We need a removable front skin for an equipment tower that also carries a vacuum switch. Heights are from the base plate, x from the tower's left end as one faces the skin, depths from the skin's outer face.

The skin spans x 1.5 to 61.5 and closes up to a top panel whose underside is at 124.5 mm. M3 screws, 6 mm long, come from outside:
- into the tower's foot at x 10.5 and 53.5, height 4.5;
- down through the top panel at x 9.5 and 53.5, depth 6;
- through the neighbouring side walls at height 36, depth 8.

The last two pairs need threads in this part. A connector's flange hangs under the panel from depth 11 inward.

The 30 mm switch snaps into a 31 mm square opening, centred at x 30, height 91. Keys are pressed by finger; there is no other load. Clean room, wiped down often. 400 a year.

A wiped surface with a snap-in switch suits 1.5 mm stainless 304, laser-cut, bent into a shallow tray, tumbled and passivated. The face is 60 mm wide and stands 0.2 mm off the base, so the top panel, against which its screws draw the top flange, sets the height, not the lower edge. The foot's screws have 0.2 mm of play all round in their 3.4 mm holes and are tightened last.

Side flanges 13 mm deep stiffen the face. They carry clinch nuts at depth 8, which leaves 5 mm to both bend and edge.

The top flange has to stop before the connector, so it is 10.5 mm deep. After the bend only 7.5 mm is flat, too little for the 9.6 mm a clinch nut needs. I tap M3 directly into the sheet there: 1.5 mm gives three pitches, enough for a cover screw at 0.6 N m. Those threads and the nut holes are made after bending, so that bend error doesn't shift them. Reliefs part the top flange from the sides at the corners.

CAD program (build123d, mm):

```python
"""Front cover.

z = 0 is its lower edge, 0.2 over the base plate's top; its outer face lies at y = -53 and looks toward -y.
Names that end in _Z are heights over the base plate's underside, 17 below its top.
"""

from collections import namedtuple
from build123d import *

PITCH = {2: 0.4, 2.5: 0.45, 3: 0.5, 4: 0.7, 5: 0.8}  # metric coarse
CLEAR = {2: 2.4, 2.5: 2.9, 3: 3.4, 4: 4.5}  # clearance holes
COUNTERBORE = {3: 6, 4: 8}
COUNTERSINK = {2: 4.5, 4: 9}  # ISO 10642
LEAD_IN = 0.3
DRILL_POINT = 0.3  # length of a 118 degree point, in diameters
SHEET, BEND_R = 1.5, 1.5
CLINCH_D = 4.2  # hole for a self-clinching nut or standoff M3; those in stainless sheet are of the hardened kind
UP = (0, 0, 1)
DOWN = (0, 0, -1)
LEFT = (-1, 0, 0)
RIGHT = (1, 0, 0)
Holes = namedtuple("Holes", "name kind size spots way depth blind extra", defaults=(False, 0))  # extra: a counterbore's depth, or a pipe thread's pitch


def at(spots, z, dx=0, dy=0):
    return [(x + dx, y + dy, z) for x, y in spots]


def grid(xs, ys):
    return [(x, y) for x in xs for y in ys]


def both(v):
    return (-v, v)


WIDTH = 106
HALF = WIDTH / 2
BASE_Z = 17
TOWER_Z = 143
TOWER_L = 63
SWITCH_X = 30
SWITCH_Z = 108
SWITCH_CUTOUT = 31
PANEL_Z = TOWER_Z - SHEET  # underside of the tower's top
INNER, WALL_X = HALF - SHEET, TOWER_L - SHEET
SKIN_Z = BASE_Z + 0.2  # lower edge of the cover
LOW_SCREW_Z = 21.5
COVER_SCREW_X = (10.5, 53.5)
TOP_SCREWS = grid((9.5, TOWER_L - 9.5), both(47))
SIDE_SCREW_Y, SIDE_SCREW_Z = 45, 53
TOP_FLANGE_Y, SIDE_FLANGE_Y, CORNER_RELIEF = 42.5, 40, 0.8
COVER_TOP_Z = PANEL_Z - SHEET - BEND_R - CORNER_RELIEF  # of its upright bends
TOP_FLANGE_X = (SHEET + BEND_R + CORNER_RELIEF, WALL_X - SHEET - BEND_R - CORNER_RELIEF)


def cover_threads(side):
    """A cover's top flange is too narrow for clinch nuts and is tapped: its three pitches bear 3 kN, and a screw pulls with 1. Side is -1 at the front."""
    return [Holes("top screws", "tapped", 3, at([p for p in TOP_SCREWS if p[1] * side > 0], PANEL_Z - SKIN_Z), DOWN, SHEET)]


def cover_nuts(side):
    """The holes for clinch nuts in a cover's side flanges, 5 from both edge and bend."""
    walls = [(WALL_X, LEFT)] + [(SHEET, RIGHT)] * (side < 0)
    return [Holes("side nut", "plain", CLINCH_D, [(x, side * SIDE_SCREW_Y, SIDE_SCREW_Z - SKIN_Z)], way, SHEET) for x, way in walls]


BOTTOM = (Align.CENTER, Align.CENTER, Align.MIN)


def upright(y):
    """A sketch plane for x and z at y; it extrudes toward -y."""
    return Plane.XZ.offset(-y)


def along(spot, way):
    return Location(Plane(spot, z_dir=way))


def rod(spots, way, d, length, mode=Mode.ADD):
    with Locations(*[along(spot, way) for spot in spots]):
        Cylinder(d / 2, length, align=BOTTOM, mode=mode)


def seat(spot, way, d, depth, lead_in=LEAD_IN):
    """A bored seat with its lead-in."""
    rod([spot], way, d, depth, Mode.SUBTRACT)
    with Locations(along(spot, way)):
        Cone(d / 2 + lead_in, d / 2, lead_in, align=BOTTOM, mode=Mode.SUBTRACT)


def thread_pitch(holes):
    return holes.extra or PITCH[holes.size]


def tap_drill(holes):
    return round((holes.size - thread_pitch(holes)) * 20) / 20


def drill(table):
    """Cuts every hole of a piece's hole table."""
    for h in table:
        if h.kind == "reamed":
            for spot in h.spots:
                seat(spot, h.way, h.size, h.depth)
        else:
            rod(h.spots, h.way, CLEAR[h.size] if h.kind.startswith("counter") else h.size, h.depth, Mode.SUBTRACT)
        if h.kind == "plain" and h.blind:  # the drill's point
            with Locations(*[along(spot, h.way) * Pos(0, 0, h.depth) for spot in h.spots]):
                Cone(h.size / 2, 0, DRILL_POINT * h.size, align=BOTTOM, mode=Mode.SUBTRACT)
        elif h.kind == "tapped" and h.blind:
            rod(h.spots, h.way, tap_drill(h), h.depth + 2 * thread_pitch(h), Mode.SUBTRACT)
        elif h.kind == "counterbored":
            rod(h.spots, h.way, COUNTERBORE[h.size], h.extra, Mode.SUBTRACT)
        elif h.kind == "countersunk":
            with Locations(*[along(spot, h.way) for spot in h.spots]):
                Cone(COUNTERSINK[h.size] / 2, h.size / 2, (COUNTERSINK[h.size] - h.size) / 2, align=BOTTOM, mode=Mode.SUBTRACT)


def folded(plane, corners, t=SHEET, r=BEND_R):
    """The section of a bent sheet, about its middle line."""
    with BuildSketch(plane) as strip:
        with BuildLine():
            FilletPolyline(*corners, radius=r + t / 2)
        trace(line_width=t)
    return strip.sketch


def cover_shell(side, left_x, left_y):
    """Adds the face, a flange at each side and one at the top, with their screw and nut holes."""
    middle, top = SHEET / 2, PANEL_Z - SKIN_Z
    face, x0 = side * (HALF - middle), left_x + middle
    extrude(folded(Plane.XY, [(x0, left_y), (x0, face), (WALL_X - middle, face), (WALL_X - middle, side * SIDE_FLANGE_Y)]), COVER_TOP_Z - SKIN_Z, dir=UP)
    start = TOP_FLANGE_X[0] + left_x
    extrude(folded(Plane.YZ.offset(start), [(face, COVER_TOP_Z - SKIN_Z), (face, top - middle), (side * TOP_FLANGE_Y, top - middle)]), TOP_FLANGE_X[1] - start, dir=RIGHT)
    rod([(x, side * HALF, LOW_SCREW_Z - SKIN_Z) for x in COVER_SCREW_X], (0, -side, 0), CLEAR[3], SHEET, Mode.SUBTRACT)
    drill(cover_threads(side) + cover_nuts(side))


with BuildPart() as p:
    cover_shell(-1, SHEET, -SIDE_FLANGE_Y)
    with BuildSketch(upright(-INNER)):
        with Locations((SWITCH_X, SWITCH_Z - SKIN_Z)):
            Rectangle(SWITCH_CUTOUT, SWITCH_CUTOUT)
    extrude(amount=SHEET, mode=Mode.SUBTRACT)

result = p.part
```
